Fingers must be kept off the hot glass pane of an oven door, while the sample stays in view through a window 216 mm square with corners of 19 mm radius. The shield lies against the inside of the door's steel sheet on eight pins, 118 mm out from the window's middle on each side and 60 mm to either side of the centre line; the pins are 4 mm thick on feet of 5.5 mm, and 5 mm long, of which a clip takes 1.2 mm. The pane comes to within 6 mm of the sheet, posts stand 156 mm out from the middle, and on the diagonals the pane's holders begin 175.6 mm out and can touch the sheet; the shield warms from 20 to an estimated 80 °C, and 600 are needed a year.

A clear guard that a knock will not shatter suggests polycarbonate. It is a flat piece, cut from 3 mm sheet, so it needs no mould. At that thickness it still keeps 3 mm from the pane at the pane's closest, and room air can rise between them.

Plastic grows much more than the steel door. Over the 132 mm from the middle to a pin it grows about 132 x 0.00007 x 60 = 0.55 mm. Round holes that fitted the pins would make it bow, so each pin has a slot, 8.5 x 6 mm, that points at the middle. The 5.5 mm foot can move 1.5 mm along it but only 0.25 mm across, which keeps the shield centred.

The outline is 256 mm square, a lap of 20 mm round the window. Its corners have a radius of 39 mm, concentric with the window's. Square corners would reach 181 mm along the diagonal, under the pane's holders; rounded, they end at 165 mm.

The part in build123d (millimetres):

```python
"""Window shield. Keeps fingers off the hot pane. It hangs on the door's pins, free to grow."""

import math
from build123d import *

SIDES = (-1, 1)
QUARTERS = (0, 90, 180, 270)
WINDOW, WINDOW_R = 216, 19
SHIELD_LAP, SHIELD_T, SHIELD_SLOT = 20, 3, (8.5, 6)  # the slots let it grow 1.5 at each pin
SHIELD_PIN_ALONG = 60
SHIELD_PINS = [Vector((WINDOW + SHIELD_LAP) / 2, s * SHIELD_PIN_ALONG).rotate(Axis.Z, a) for a in QUARTERS for s in SIDES]


def radial_slots(points, size):
    """Slots that point at the origin."""
    with BuildSketch() as slots:
        with Locations(*[Location(p, math.degrees(math.atan2(p.Y, p.X))) for p in map(Vector, points)]):
            SlotOverall(*size)
    return slots.sketch


def plate(w, h, t, corner):
    with BuildPart() as flat:
        with BuildSketch():
            RectangleRounded(w, h, corner)
        extrude(amount=t)
    return flat.part


with BuildPart() as shield:
    add(plate(WINDOW + 2 * SHIELD_LAP, WINDOW + 2 * SHIELD_LAP, SHIELD_T, WINDOW_R + SHIELD_LAP))
    extrude(radial_slots(SHIELD_PINS, SHIELD_SLOT), amount=SHIELD_T, mode=Mode.SUBTRACT)

result = shield.part
```
